A hydraulic cylinder pushes outward on the 9.53 mm side plate of a fork frame with up to 30 kN, through a base 112 mm long that is centred 58 mm behind the plate's front edge. The plate is held along its rear by a pad 114 mm back, and at its ends by a web and a rib that stand 241.6 mm apart, but its front edge is free, and this part must keep that edge from bowing. It may reach 30 mm back from the front edge, where a hose opening comes close, and 107 mm inward, where the forks' travel ends; each frame has two, so 2,000 are made a year.

The free edge needs depth in the direction of the push. A plain S355 bar, 30 mm inward by 20 mm front to back, gives it. It is sawn to 241.6 mm, so that it fits between web and rib and can be welded to both and to the plate.

By leverage between this bar and the pad, the bar's share of the push is 30 x 56 / 104, about 16 kN. Spread over the base and taken at mid-span, that is some 0.75 kN·m. Bar and plate together are 39.5 mm deep and see about 145 MPa.

The bar alone has a second moment of 45,000 mm⁴. The plate's 110 mm strip has only 7,900. There are no holes and no machining, just two saw cuts.

The model, in OpenSCAD:

```openscad
// Stiffener.

$fn = 96;

THICK = 12.7;
// along each side plate's front edge, against the cylinder's thrust
STIFFENER_W = 30;
STIFFENER_T = 20;
RAIL_SPAN = 407;
UPPER_RAIL_H = 80;
LOWER_RAIL_H = 60;
RIB_Y = UPPER_RAIL_H - RAIL_SPAN;
WEB_Y = -LOWER_RAIL_H - THICK;
STIFFENER_L = WEB_Y - RIB_Y - THICK;

translate([-STIFFENER_W / 2, -STIFFENER_L, 0])
    cube([STIFFENER_W, STIFFENER_L, STIFFENER_T]);
```
